- Drives a gripper's rod both ways with air at up to 0.7 MPa: 563 N push, 508 N pull, 5.25 mm stroke at 100 mm/s.
- Datum: the cylinder's floor, with the piston landed on it.
- Cylinder: 32 mm bore, hard anodised. An air hole 2.5 mm wide opens in the floor, 14.1 mm from the axis, and must stay open.
- Rod: 9.925 mm shank ending in a shoulder at height 1.2, then an M6 × 0.75 stud 6.8 mm long. The rod is guided elsewhere and takes all side load.
- Seal: O-ring 28.5 × 2.
- Behind: a ring magnet 31 × 21 × 3 mm and a nut, M12 × 1 and 6.5 mm long, both seated at height 5.
- No air may pass from one side to the other.
- Yearly need: 1,500.

Since the rod is guided elsewhere, the piston must not touch the bore. It is 31.7 mm across, 0.15 mm clear all round, and only the O-ring makes contact. That allows plain 6061-T6, turned from bar.

- The M6 × 0.75 thread is blind: drilled 10.4 mm deep in a piece 11.4 mm long. The 1 mm left closes the leak path along the thread.
- A pilot 1.2 mm deep centres the shank with 0.03 mm of play. Pilot, thread and seal groove are cut in one chucking, so they run true.
- The seal groove is 28.7 mm in diameter, which squeezes the 2 mm cord by (2 − 1.65) / 2 = 18%.
- An 18 mm land, 0.3 mm high, meets the floor. The air hole starts 12.9 mm from the axis, so it stays open.
- The M12 × 1 spindle for the nut surrounds the end of the blind thread, so the two joints overlap in length.

The model, in OpenSCAD:

```openscad
// Piston.

$fn = 96;

ROD_D = 10;
EDGE = 0.3; // broken edges and lead-ins
THREAD_LEAD = 0.15; // countersink beyond a thread's major diameter
COAT_UM = 25;
COAT_ROOM = COAT_UM / 1000;
RUN_PLAY = 0.05; // left after anodising
GUIDE_PLAY = RUN_PLAY + COAT_ROOM;
ROD_FIT_D = ROD_D - GUIDE_PLAY;
STUD_M = 6;
STUD_PITCH = 0.75;
// only its seal touches the bore: the guided rod takes the side loads
PISTON_D = 31.7;
PISTON_H = 5;
// lands on the floor and leaves the airway open
STOP_D = 18;
STOP_H = 0.3;
PILOT_PLAY = 0.03;
PILOT_DEPTH = 1.2;
PILOT_LEAD = 0.2;
PILOT_D = ROD_FIT_D + PILOT_PLAY;
SOCKET_DEPTH = 9.2;
SOCKET_DRILL_DEPTH = 10.4;
SEAL_GROOVE_D = 28.7;
SEAL_GROOVE_W = 2.7;
SEAL_GROOVE_Z = (STOP_H + PISTON_H) / 2;
SPINDLE_M = 12;
SPINDLE_TOP = 11.4;
SPINDLE_LEAD = 0.7;
SPINDLE_RELIEF_D = 10.6;
SPINDLE_RELIEF_L = 1.5;
eps = 0.01;

// Half section of the tapped hole, with its lead-in and flat-bottomed drill hole.
module socket_profile() {
    r = STUD_M / 2;
    drill_r = (STUD_M - STUD_PITCH) / 2;
    polygon([
        [-eps, PILOT_DEPTH - eps],
        [r + THREAD_LEAD, PILOT_DEPTH - eps],
        [r + THREAD_LEAD, PILOT_DEPTH],
        [r, PILOT_DEPTH + THREAD_LEAD],
        [r, SOCKET_DEPTH],
        [drill_r, SOCKET_DEPTH],
        [drill_r, SOCKET_DRILL_DEPTH],
        [-eps, SOCKET_DRILL_DEPTH]
    ]);
}

// Half section of the turned body, with its chamfers and spindle relief.
module body_profile() {
    polygon([
        [0, PILOT_DEPTH],
        [PILOT_D / 2, PILOT_DEPTH],
        [PILOT_D / 2, PILOT_LEAD],
        [PILOT_D / 2 + PILOT_LEAD, 0],
        [STOP_D / 2, 0],
        [STOP_D / 2 + STOP_H, STOP_H],
        [PISTON_D / 2 - EDGE, STOP_H],
        [PISTON_D / 2, STOP_H + EDGE],
        [PISTON_D / 2, PISTON_H - EDGE],
        [PISTON_D / 2 - EDGE, PISTON_H],
        [SPINDLE_RELIEF_D / 2, PISTON_H],
        [SPINDLE_RELIEF_D / 2, PISTON_H + SPINDLE_RELIEF_L],
        [SPINDLE_M / 2, PISTON_H + SPINDLE_RELIEF_L],
        [SPINDLE_M / 2, SPINDLE_TOP - SPINDLE_LEAD],
        [SPINDLE_M / 2 - SPINDLE_LEAD, SPINDLE_TOP],
        [0, SPINDLE_TOP]
    ]);
}

module piston() {
    rotate_extrude()
        difference() {
            body_profile();
            translate([SEAL_GROOVE_D / 2, SEAL_GROOVE_Z - SEAL_GROOVE_W / 2])
                square([PISTON_D, SEAL_GROOVE_W]);
            socket_profile();
        }
}

piston();
```
